A mask aligner's stage slides 20 mm each way by hand and is then locked to a fixed 6 mm rod. This part sits on the stage, rides along the rod, and takes the clamp screw.

Datum: the rod's axis, at mid-travel; x along the rod, y back, z up, in mm. The stage's front face is at y 13, from z -3 to 10, with M3 threads at x ±15, z 6. The clamp spindle comes from the front at x 0: thread M8, tip 5 mm, with a shoulder 17 mm ahead of the rod's surface. At x -57 and 57 stand fixed stops, a post and a 9 mm round cap; the part meets them at the ends of travel.

The spindle presses with 125 N. The lock must hold against a 30 N push. The base lies at z -12, and a table passes over at z 11. Thirty a year.

The part is a clamp and a travel stop in one: a block of 74 x 28 x 18 mm, milled from 6061 bar. With 74 mm between stops 114 mm apart, the stage gets its 40 mm of travel.

- **Clamp.** The screw presses the rod against the back of its bore, so most of the 125 N stays inside the block instead of pushing the stage. Tip and bore both grip, with up to 2 x 0.15 x 125 = 37.5 N. The margin over the 30 N asked is small and needs a test. The M8 thread is 12 mm long.
- **Bore.** It is 6.1 mm only in the middle 18 mm. Toward the ends it opens to 6.6 mm, so a rod slightly out of line doesn't bind. The 9 mm cap still meets solid metal there.
- **Screws.** Two pockets, 12 mm wide, run from the front to a 5 mm flange, so short M3 screws do. At z 6 their 5.5 mm heads pass 0.25 mm above the rod.
- **Height.** The top is level with the stage, 1 mm under the passing table.

The part in build123d (millimetres):

```python
"""Clamp carrier. Rides along the clamp rod, which lies on the x axis."""

from build123d import *

def both(size):
    return (-size, size)


def grid(us, vs):
    return [(u, v) for u in us for v in vs]


PITCH = {2: 0.4, 3: 0.5, 4: 0.7, 5: 0.8, 6: 1, 8: 1.25, 10: 1.5, 12: 1.75}
CLEARANCE = {3: 3.4, 4: 4.5, 5: 5.5, 6: 6.6, 8: 9}
COUNTERBORE = {3: 6, 4: 8, 5: 9.5, 6: 11, 8: 14}
SADDLE = (110, 106)
CLAMP_ROD_Y = -119
CLAMP_ROD_D = 6
CARRIER_HALF = 37
CARRIER_FACE = -15
X_CLAMP_THREAD = 8
CARRIER_SCREWS = grid(both(15), (6,))
ADD, CUT = Mode.ADD, Mode.SUBTRACT
ORIGIN = [Location()]
TURNS = {"+X": (0, 90, 0), "-X": (0, -90, 0), "+Y": (-90, 0, 0), "-Y": (90, 0, 0), "+Z": (0, 0, 0), "-Z": (180, 0, 0)}
FROM_BASE = (Align.CENTER, Align.CENTER, Align.MIN)


def on(side, level, spots=((0, 0),)):
    """Places on a face that looks to that side, their z pointing out; a spot gives the other two coordinates."""
    k = "XYZ".index(side[1])
    return [Location((*spot[:k], level, *spot[k:]), TURNS[side]) for spot in spots]


def block(xs, ys, zs, mode=ADD, r=0, along="Z", places=ORIGIN):
    """A block or pocket between limits, its edges along one axis rounded."""
    spans = (xs, ys, zs)
    box = Solid.make_box(*[abs(b - a) for a, b in spans], Plane(origin=[min(span) for span in spans]))
    if r:
        box = box.fillet(r, box.edges().filter_by(getattr(Axis, along)))
    add([place * box for place in places], mode=mode)


def boss(places, d, z0, z1, mode=ADD):
    with Locations(*[place * Pos(0, 0, z0) for place in places]):
        Cylinder(d / 2, z1 - z0, align=FROM_BASE, mode=mode)


def drill(places, d, depth):
    boss(places, d, -depth, 0, CUT)


def clear(places, d, depth, sink=0):
    """Clearance holes for screws, counterbored by sink."""
    drill(places, CLEARANCE[d], depth)
    if sink:
        drill(places, COUNTERBORE[d], sink)


with BuildPart() as part:
    back = -SADDLE[1] - CLAMP_ROD_Y
    block(both(CARRIER_HALF), (CARRIER_FACE, back), (-8, 10))
    block(both(6), (-20, back - 5), both(12), CUT, places=on("+Z", 0, [(x, 0) for x, _ in CARRIER_SCREWS]))
    drill(on("+X", CARRIER_HALF), CLAMP_ROD_D + 0.1, 2 * CARRIER_HALF)
    drill(on("+X", CARRIER_HALF) + on("-X", -CARRIER_HALF), CLEARANCE[6], CARRIER_HALF - 15)
    drill(on("-Y", CARRIER_FACE), X_CLAMP_THREAD, -CARRIER_FACE - 2)
    drill(on("-Y", CARRIER_FACE), X_CLAMP_THREAD - PITCH[X_CLAMP_THREAD], 0.5 - CARRIER_FACE)
    clear(on("-Y", back - 5, CARRIER_SCREWS), 3, 5)

result = part.part
```
